A hydraulic tank needs the piece that forms its front and right sides. The tank measures 260 mm across and 304 mm deep outside, and its walls stand 770 mm high between a flat base plate and a flat lid. The left and back sides are a separate piece of 3 mm sheet, already drawn. Every joint must be oil-tight.

The front side takes the pump's suction socket. Its spigot is 50.6 mm in diameter and 3 mm long, and its flange is 63 mm in diameter. The socket sits midway across the tank, 47 mm above the base plate.

The tank is vented and holds up to 710 mm of oil, which falls to about 150 mm when the rams are out. Build volume is 20 tanks a year.

Two sides in one piece suggest an L: one sheet with one upright bend. Together with the other piece that leaves two upright seams to weld tight instead of four.

The oil presses with only about 6 kPa at the bottom, so strength doesn't set the thickness. I use 3 mm mild steel. It welds oil-tight without burning through, and the socket's 3 mm spigot ends flush inside.

The front leg stops 3 mm short of the tank's left face, so its edge butts against the inside of the neighbouring wall. The side leg runs the full 304 mm. The bend has a 3 mm inside radius.

The suction hole is 51 mm, which leaves the spigot 0.2 mm all round. It is cut by laser with the outline, before bending.

CAD program (OpenSCAD, mm):

```openscad
// Tank front wall. Two of these make the four walls; the front one has the suction port.

$fn = 96;
eps = 0.01;

FLOOR_Z = 105;  // top of the truck's floor, on which the tank's base plate lies; this height and the next are from the ground
SUCTION_PORT_Z = 160;  // well under the oil at full lift; the hose rises from it to the pump
TANK_H = 770;
TANK_T = 3;
TANK_PLATE_T = 8;
SUCTION_PORT = [42, 2];
TANK_SIZE = [260, 304];

port = true;

x = TANK_SIZE[0] / 2;
y = TANK_SIZE[1] / 2;
bend = 3;  // inside radius

// Quarter circle about the bend's centre, from the front wall to the side wall.
function bend_arc(r, steps = $fn / 4) = [
    for (i = [0 : steps])
        let (a = -90 + 90 * i / steps)
        [x - TANK_T - bend + r * cos(a), TANK_T + bend - y + r * sin(a)]
];

function reversed(points) = [for (i = [len(points) - 1 : -1 : 0]) points[i]];

// The edge of the bent sheet.
module folded() {
    polygon(concat(
        [[TANK_T - x, -y]],
        bend_arc(bend + TANK_T),
        [[x, y], [x - TANK_T, y]],
        reversed(bend_arc(bend)),
        [[TANK_T - x, TANK_T - y]]
    ));
}

difference() {
    linear_extrude(height = TANK_H)
        folded();
    if (port)
        translate([0, -y - eps, SUCTION_PORT_Z - FLOOR_Z - TANK_PLATE_T])
            rotate([-90, 0, 0])
                cylinder(d = SUCTION_PORT[0] + 9, h = TANK_T + 2 * eps);
}
```
